Customers bolt 2.5 kg boxes under a drone, often several times a day, and the drone's 3 mm laminate floor can't take threads. Design the piece between them, 100 a year: from the box's centre, with y aft, the box brings four M4 screws at (±40,±40) mm and 4 mm dowels at (−40,0) and (40,20), and the floor has M4 clearance holes at (±64.5,±40). Cooling fans under the floor begin 84 mm to each side. Hovering weight is 25 N, and hard climbs double it.

Threads that are used daily belong in metal, so this is a 5 mm plate of 6061, cut by laser. Threads and dowel holes are then made in a jig, because the dowels set the box's position and need better holes than a laser leaves.

Bare aluminium threads wear when screws go in and out several times a day, and a stripped one can let the box fall. The four box holes therefore take stainless wire inserts, M4 and 4 mm long, and are 4.9 mm wide for the inserts' outer thread. The floor screws stay put, and need none.

Only the lines between the screws carry load. The plate is therefore a ladder of 14 mm bars: two across, from floor screw to floor screw, and two fore and aft that hold the dowels. The middle stays open to save weight.

At 50 N each box screw pulls 12.5 N, 24.5 mm from the floor screw. That is 306 N mm, about 8 MPa across the bar at an insert's hole, so the thickness is set by the threads: 5 mm gives the floor screws seven turns of M4, and has room for the 4 mm inserts. Inner corners have a 6 mm radius. The overall width of 143 mm stays well inside the fans.

The model, in FreeCAD:

```python
"""Payload plate. A ladder that takes the payload's four screws and two dowels, on screws of its own through the drone's floor.

The origin is on the underside, 20 mm ahead of the box's centre; y points aft, and z up to the floor."""

import FreeCAD as App
import Part
from FreeCAD import Vector

PAYLOAD_T, PAYLOAD_SQUARE, PAYLOAD_Y, PAYLOAD_BAR, PAYLOAD_SCREW_X = 5, 80, 20, 14, 64.5
PAYLOAD_HOLES, PAYLOAD_SCREWS = ([(sx * x, PAYLOAD_Y + sy * PAYLOAD_SQUARE / 2) for sx in (1, -1) for sy in (1, -1)]
                                 for x in (PAYLOAD_SQUARE / 2, PAYLOAD_SCREW_X))
DOWEL_D, DOWELS = 4, [(-PAYLOAD_SQUARE / 2, PAYLOAD_Y), (PAYLOAD_SQUARE / 2, PAYLOAD_Y + 20)]  # one way round only
WIRE_INSERT_D = 4.9  # outer thread of an M4 wire insert, 4 long, in each of the payload's holes


def slot(y):
    """A round-ended bar along x, centred on y."""
    x, r = PAYLOAD_SCREW_X, PAYLOAD_BAR / 2
    a, b, c, d = Vector(-x, y - r, 0), Vector(x, y - r, 0), Vector(x, y + r, 0), Vector(-x, y + r, 0)
    outline = Part.Wire([
        Part.LineSegment(a, b).toShape(),
        Part.Arc(b, Vector(x + r, y, 0), c).toShape(),
        Part.LineSegment(c, d).toShape(),
        Part.Arc(d, Vector(-x - r, y, 0), a).toShape(),
    ])
    return Part.Face(outline).extrude(Vector(0, 0, PAYLOAD_T))


def pierce(shape, holes):
    """Round holes through the plate: {diameter: places}."""
    return shape.cut([Part.makeCylinder(d / 2, PAYLOAD_T + 2, Vector(x, y, -1))
                      for d, places in holes.items() for x, y in places])


bars = [slot(PAYLOAD_Y + sy * PAYLOAD_SQUARE / 2) for sy in (1, -1)]
rungs = [Part.makeBox(PAYLOAD_BAR, PAYLOAD_SQUARE, PAYLOAD_T,
                      Vector(sx * PAYLOAD_SQUARE / 2 - PAYLOAD_BAR / 2, PAYLOAD_Y - PAYLOAD_SQUARE / 2, 0))
         for sx in (1, -1)]
plate = bars[0].multiFuse(bars[1:] + rungs).removeSplitter()

# upright edges in the corners between bars and rungs
corners = [e for e in plate.Edges
           if abs(e.CenterOfMass.z - PAYLOAD_T / 2) < 0.01
           and abs(e.CenterOfMass.x) < PAYLOAD_SCREW_X - 1
           and abs(e.CenterOfMass.y - PAYLOAD_Y) < PAYLOAD_SQUARE / 2]
plate = plate.makeFillet(6, corners)

plate = pierce(plate, {4: PAYLOAD_SCREWS, WIRE_INSERT_D: PAYLOAD_HOLES})
plate = pierce(plate, {DOWEL_D: DOWELS})

result = plate
Part.show(result)
```
